- The last housing of a robot's wrist: it tilts in a fork and carries the turning tool flange.
- Datum: the point where the tilt axis (x, right) meets the tool axis (y, ahead).
- Left, at x −64, and ahead, at y 158: one reducer case each, with a 150 mm pilot, twelve M8 screws on a 172 mm circle, reaching 28 mm inward with its cover.
- Right: a bearing 80 mm outside and 16 mm wide, with a shaft seal outside it. The fork's cheek is at x 100.
- Inside: a 50 mm bearing sleeve on y, from 58 to 112 mm, with four M4 screws on a 64 mm circle. Its bevel gear meets another at the datum.
- Gears and reducers share one oil filling, closed by one M14 × 1.5 taper plug.
- Behind, the fork leaves a radius of 134 mm.
- Two polyurethane buffers, 40 mm across and 15 mm high, with M8 studs end the tilt just past 125 degrees either way. They meet the fork's round neck, 60 mm in radius about y −200.
- 120 kg hangs at y 215; peak tilt torque is 2,000 N m.
- 100 a year.

Two reducers at right angles and a gear pair between them must share one oil room, so a single hollow casting beats a bolted box. A356 keeps the weight at the arm's end low, and sand cores form the room at 100 a year.

The body is round about the tilt axis, at most 106 mm in radius, so it clears the fork at every angle. A round nose grows forward from it to the tool reducer's 190 mm flange.

Both reducer faces have a 150 mm pilot bore, 29 mm deep. Twelve M8 threads, 18 mm deep, hold each case: at 18 kN a screw, 12 × 18 × 0.15 × 0.086 = 2.8 kN m against the peak of 2.0.

The right side ends at x 97, 3 mm from the cheek, with the bearing's seat bored into it. An inner boss holds the gear's sleeve, and two 8 mm holes beside it let oil through to the front reducer. Flats above and below the nose seat the buffers. The program draws the machined faces at their finished places, so the pattern must add 3 mm of stock at x −64, x 97 and y 158, which is then milled off.

CAD program (CadQuery, mm):

```python
"""Swing head."""

import math
import cadquery as cq

RIGHT, LEFT, FRONT, BACK, UP, DOWN = (1, 0, 0), (-1, 0, 0), (0, 1, 0), (0, -1, 0), (0, 0, 1), (0, 0, -1)
SIDES = (-1, 1)
PITCH = {4: 0.7, 8: 1.25}  # ISO 261
TAP_DRILL = {4: 3.3, 8: 6.8}


def polar(r, angle):
    return r * math.cos(math.radians(angle)), r * math.sin(math.radians(angle))


def circle(pcd, count):
    """A bolt circle, straddling the centre lines."""
    return [polar(pcd / 2, 180 / count + 360 * k / count) for k in range(count)]


def at_x(x, spots):
    return [(x, y, z) for y, z in spots]


def at_y(y, spots):
    return [(x, y, z) for x, z in spots]


HAND_GEAR_FLANGE, HAND_GEAR_PILOT, HAND_GEAR_SEAT = 190, 150, 34
HAND_GEAR_SCREWS = circle(172, 12)
STOCK = 3  # machining stock on castings
EDGE_BREAK = 0.5

N7 = 0.01
TRUNNION_SEAT = 80 - N7  # bearing 6010
CARTRIDGE = (50, 58, 112)  # across, from, to its flange
CARTRIDGE_SCREWS = circle(64, 4)
FORK_PAD = 98
FLANGE_BACK = 192
HEAD_R, HEAD_SIDES, HEAD_FRONT = 104, (HAND_GEAR_SEAT - FORK_PAD, 97), FLANGE_BACK - HAND_GEAR_SEAT
HEAD_BUFFER, HEAD_BUFFER_AT = (40, 15), (117, 86)  # they meet the neck of the fork at 126.5 degrees
HEAD_SEATS = [  # at, way, diameter, height, lead
    # left
    ((HEAD_SIDES[0], 0, 0), LEFT, 212, 36, 0),
    ((HEAD_SIDES[0] + 29, 0, 0), LEFT, HAND_GEAR_PILOT, 29, 1),
    # right
    ((HEAD_SIDES[1], 0, 0), RIGHT, 200, STOCK + 3, 0),
    ((HEAD_SIDES[1] - 31, 0, 0), RIGHT, 73, 31, 0),
    ((HEAD_SIDES[1] - 24, 0, 0), RIGHT, TRUNNION_SEAT, 24, 0.5),
    # front
    ((0, HEAD_FRONT, 0), FRONT, 196, STOCK + 3, 0),
    ((0, HEAD_FRONT - 29, 0), FRONT, HAND_GEAR_PILOT, 29, 1),
    ((0, CARTRIDGE[2], 0), FRONT, 84, 17, 0),
    ((0, CARTRIDGE[1] - 2, 0), FRONT, CARTRIDGE[0], 56, 0.5),
]
HEAD_HOLES = [  # at, way, diameter, depth, through
    (at_x(HEAD_SIDES[0], HAND_GEAR_SCREWS), RIGHT, 8, 18, False),  # A5 gear
    (at_y(HEAD_FRONT, HAND_GEAR_SCREWS), BACK, 8, 18, False),  # A6 gear
    (at_y(CARTRIDGE[2], CARTRIDGE_SCREWS), BACK, 4, 9, False),  # cartridge
    (at_y(HEAD_FRONT - 29, [(20, side * 50) for side in SIDES]), BACK, 8, 29, True),  # oil ways
    ([(0, HEAD_BUFFER_AT[0], -HEAD_BUFFER_AT[1])], UP, 8, 14, False),  # lower buffer
    ([(0, HEAD_BUFFER_AT[0], HEAD_BUFFER_AT[1])], DOWN, 8, 14, False),  # upper buffer
    ([(20, 0, HEAD_R + 2)], DOWN, 14, 27, True),  # oil
    ([(0, CARTRIDGE[1] - 2, 0)], BACK, 48, 10, True),  # gear way
]


def outline(points):
    """A sketch through corners (u, v) or (u, v, radius)."""
    corners = [p[:2] for p in points]
    sketch = cq.Sketch().polygon(corners + corners[:1])
    for p in points:
        if len(p) > 2:
            sketch = sketch.reset().vertices(cq.selectors.NearestToPointSelector((p[0], p[1], 0))).fillet(p[2])
    return sketch.reset()


def turned(profile, way, at=(0, 0, 0)):
    """Revolves a half section (radius, z) about the axis through a point."""
    across = cq.Vector(way[2], way[0], way[1])
    plane = cq.Plane(at, across, across.cross(cq.Vector(*way)))
    return cq.Workplane(plane).placeSketch(outline(profile)).revolve(360, (0, 0, 0), (0, 1, 0))


def drill(body, spots, way, d, depth, through):
    """Cuts a hole pattern; blind holes end in the drill's point."""
    profile = [(0, 0), (d / 2, 0), (d / 2, depth)]
    if through:
        profile += [(0, depth)]
    else:
        pilot, deep = TAP_DRILL[d], depth + 3 * PITCH[d]
        profile += [(pilot / 2, depth), (pilot / 2, deep), (0, deep + 0.3 * pilot)]
    for p in spots:
        body = body.cut(turned(profile, way, p))
    return body


def mill(body, at, way, d, high, lead):
    """Cuts a round face or seat."""
    r = d / 2
    rim = [(r, high - lead), (r + lead, high)] if lead else [(r, high)]
    return body.cut(turned([(0, 0), (r, 0), *rim, (0, high)], way, at))


def head_skin():
    left, right = HEAD_SIDES
    skin = turned([(0, left), (HEAD_R - 4, left), (HEAD_R + 2, 0, 300), (HEAD_R - 6, right, 14), (0, right)], RIGHT)
    skin = skin.union(
        turned([(0, 0), (80, 0), (HAND_GEAR_FLANGE / 2, HEAD_FRONT - 35, 100), (HAND_GEAR_FLANGE / 2, HEAD_FRONT), (0, HEAD_FRONT)], FRONT)
    )
    (d, high), (y, z) = HEAD_BUFFER, HEAD_BUFFER_AT
    for way in (DOWN, UP):  # seats of the buffers
        skin = skin.cut(turned([(0, z), (d / 2 + 1, z), (d / 2 + 6, z + high), (0, z + high)], way, (0, y, 0)))
    return skin


def head_room():
    room = turned([(0, -130), (30, -130), (30, -25), (82, -25, 12), (80, 68, 15), (30, 68), (30, 140), (0, 140)], RIGHT)
    neck = cq.Workplane("XZ", origin=(20.5, 40, 0)).rect(91, 124).extrude(-62).edges("|Y").fillet(30)
    # boss of the cartridge
    boss = turned([(0, CARTRIDGE[1] - 10), (39, CARTRIDGE[1] - 10), (39, 110), (0, 110)], FRONT)
    return room.union(neck).cut(boss)


head = head_skin().cut(head_room())
for seat in HEAD_SEATS:
    head = mill(head, *seat)
for holes in HEAD_HOLES:
    head = drill(head, *holes)

# the edges round the milled faces that a hand meets
head = head.faces(">Y").edges(cq.selectors.RadiusNthSelector(-1)).chamfer(EDGE_BREAK)
head = (
    head.edges("%CIRCLE")
    .filter(lambda e: abs(e.radius() - (HEAD_R - 4)) < 0.01 and abs(e.Center().x - HEAD_SIDES[0]) < 0.01)
    .chamfer(EDGE_BREAK)
)

result = head
```
